The chuck of a spin coater holds the substrate by vacuum and is pulled off by hand for cleaning.

- Substrates: 150 mm wafers (27 g) and 125 mm square masks (100 g). Resist from the edge must not reach the chuck's face.
- Vacuum: 0.7 bar or more below atmosphere, through a 3.5 mm hole on the axis.
- Adapter below (its top is z = 0): 31.75 mm post with an O-ring at z = −11 that stands out to 32.3 mm; two opposite 3 mm pins on radius 11.5, 7 mm high.
- A rotating sleeve surrounds the post: bore 38.1 mm, floor at z = −17, top at z = −0.2, outside 63.5 mm with a 4 mm bevel at the top. The chuck should cover its open top.
- The substrate lies at z = 11 and must run true at up to 12,000 rpm.
- Torque up to 0.35 N m. Acetone, isopropanol, resist.
- Quantity: 400 a year.

Polypropylene resists the solvents and doesn't scratch a wafer's back.

The face is 99 mm across, which leaves 20 mm to a wafer's flat and 13 mm to a mask's sides. A groove for an 88.62 × 1.78 mm O-ring encloses 6168 mm², so 0.7 bar presses with 432 N. Three ring channels and a cross, 2 mm wide and 0.5 mm deep, spread the suction.

It takes this size to hold a substrate at 12,000 rpm. The 57.5 mm flat of a wafer leaves it 25 g mm out of balance, which pulls sideways with 39 N, and a mask 0.5 mm off centre pulls with 0.1 × 0.0005 × 1257² = 79 N. Friction of only 0.3 holds 130 N. A 44.5 mm face with a 34.65 mm O-ring would press with 66 N, and even friction of 0.5 would then hold only 33 N. Substrates must still be centred within 0.5 mm.

The groove is 1.55 mm deep, so that the O-ring takes only about 160 N of the 432 N and the substrate comes down onto the face. At 1.4 mm the O-ring would take about 350 N. On the 44.5 mm face it would take about 140 N, twice what the vacuum gives there, and the substrate would ride on the rubber, about 0.1 mm above the face.

The adapter for wafer fragments pushes over this face. Its designer is asked for a socket of 99.06 mm and an outside of about 105 mm.

A skirt reaches 16.5 mm down the post, with a socket of 31.81 mm. The post's ring grips it, yet it still pulls off. The pins enter their holes 7 mm above the seat, before the ring grips, so the chuck can be turned freely until they find them. Each pin then carries 0.35 / (2 × 0.0115) = 15 N.

A 63.5 mm flange, 4 mm high, covers the sleeve. Above it the face's rim, 5 mm thick at its edge, stands out by 18 mm all round and gives the fingers an edge.

The socket is turned first. The top is then faced while the skirt is held, so that the face runs true to the post.

The part in FreeCAD (millimetres):

```python
"""Chuck. Turns loosely on the two drive pins until they find their holes; only then does the adapter's O-ring grip it."""

import math

import FreeCAD as App
import Part
from FreeCAD import Vector

EDGE = 0.5
PUSH_PLAY = 0.06  # of sockets that go on by hand, and that an O-ring grips
PIN_PLAY = 0.1
SHAFT_BORE = 3.5
SLINGER_D = 63.5
ADAPTER_D = 31.75
ADAPTER_FLANGE_D = 38.1
DRIVE_PIN_D = 3
DRIVE_PIN_L = 14
DRIVE_PIN_R = 11.5
DRIVE_PIN_MOUTH = 4.5
CHUCK_D, CHUCK_H, CHUCK_FLANGE_T, CHUCK_SKIRT = 99, 11, 4, 16.5
CHUCK_RING_H = 1.55  # the face's O-ring is squeezed only 13%, so that the vacuum draws the substrate down onto the face
CHUCK_GROOVES, CHANNEL_W, CHANNEL_H, CHANNEL_ANGLES = (6, 12, 40), 2, 0.5, (45, 135)
RING = {"003": (1.42, 1.52), "008": (4.47, 1.78), "010": (6.07, 1.78), "011": (7.65, 1.78), "012": (9.25, 1.78), "014": (12.42, 1.78),
        "017": (17.17, 1.78), "020": (21.95, 1.78), "024": (28.3, 1.78), "028": (34.65, 1.78), "029": (37.82, 1.78),
        "031": (44.17, 1.78), "043": (88.62, 1.78), "110": (9.19, 2.62), "117": (20.29, 2.62), "155": (101.27, 2.62), "173": (215.57, 2.62)}
GROOVE = {1.78: (2.4, 1.4), 2.62: (3.5, 2.1)}  # cord: groove's width, and the squeezed height
CHUCK_SOCKET_D = ADAPTER_D + PUSH_PLAY
Z_AXIS = Vector(0, 0, 1)


def outline(points):
    """A closed face in XZ through corners (u, v), or (u, v, radius) where they are rounded."""
    corners = [Vector(point[0], 0, point[1]) for point in points]
    bends = []  # start, middle and end of each corner
    for i, point in enumerate(points):
        corner = corners[i]
        if len(point) == 2:
            bends.append((corner, None, corner))
            continue
        radius = point[2]
        back = (corners[i - 1] - corner).normalize()
        ahead = (corners[(i + 1) % len(corners)] - corner).normalize()
        half = back.getAngle(ahead) / 2
        reach = radius / math.tan(half)
        middle = corner + (back + ahead).normalize() * (radius / math.sin(half) - radius)
        bends.append((corner + back * reach, middle, corner + ahead * reach))
    edges = []
    for i, (start, middle, end) in enumerate(bends):
        edges.append(Part.makeLine(bends[i - 1][2], start))
        if middle is not None:
            edges.append(Part.Arc(start, middle, end).toShape())
    return Part.Face(Part.Wire(edges))


def turned(points):
    return outline(points).revolve(Vector(0, 0, 0), Z_AXIS, 360)


def ring_cut(r0, r1, z0, z1):
    """An annular groove about z."""
    base = Vector(0, 0, z0)
    return Part.makeCylinder(r1, z1 - z0, base).cut(Part.makeCylinder(r0, z1 - z0, base))


def face_groove(size, z, height=None):
    """The groove of an O-ring that seals against a face at z, which looks along -z."""
    inner, (width, squeezed) = RING[size][0] / 2, GROOVE[RING[size][1]]
    return ring_cut(inner, inner + width, z - (height or squeezed), z)


socket_r, skirt_r = CHUCK_SOCKET_D / 2, ADAPTER_FLANGE_D / 2 - 0.1
chuck = turned([(SHAFT_BORE / 2, 0), (socket_r, 0), (socket_r, 2 - CHUCK_SKIRT), (socket_r + 0.7, -CHUCK_SKIRT), (skirt_r, -CHUCK_SKIRT),
                (skirt_r, 0), (SLINGER_D / 2, 0), (SLINGER_D / 2, CHUCK_FLANGE_T, 2), (CHUCK_D / 2, CHUCK_FLANGE_T + 2, 1),
                (CHUCK_D / 2, CHUCK_H - EDGE), (CHUCK_D / 2 - EDGE, CHUCK_H), (SHAFT_BORE / 2, CHUCK_H)])
chuck = chuck.cut(face_groove("043", CHUCK_H, CHUCK_RING_H))

# Shallow channels spread the vacuum under the wafer
channels = [ring_cut(r - CHANNEL_W / 2, r + CHANNEL_W / 2, CHUCK_H - CHANNEL_H, CHUCK_H) for r in CHUCK_GROOVES]
for angle in CHANNEL_ANGLES:
    bar = Part.makeBox(2 * CHUCK_GROOVES[-1], CHANNEL_W, CHANNEL_H,
                       Vector(-CHUCK_GROOVES[-1], -CHANNEL_W / 2, CHUCK_H - CHANNEL_H))
    channels.append(bar.rotated(Vector(0, 0, 0), Z_AXIS, angle))
chuck = chuck.cut(channels[0].multiFuse(channels[1:]).removeSplitter())

for y in (DRIVE_PIN_R, -DRIVE_PIN_R):
    seat = Vector(0, y, 0)
    chuck = chuck.cut(Part.makeCylinder((DRIVE_PIN_D + PIN_PLAY) / 2, DRIVE_PIN_L / 2 + 1, seat))
    chuck = chuck.cut(Part.makeCone(DRIVE_PIN_MOUTH / 2, 0, DRIVE_PIN_MOUTH / 2, seat))

result = chuck.removeSplitter()
Part.show(result)
```
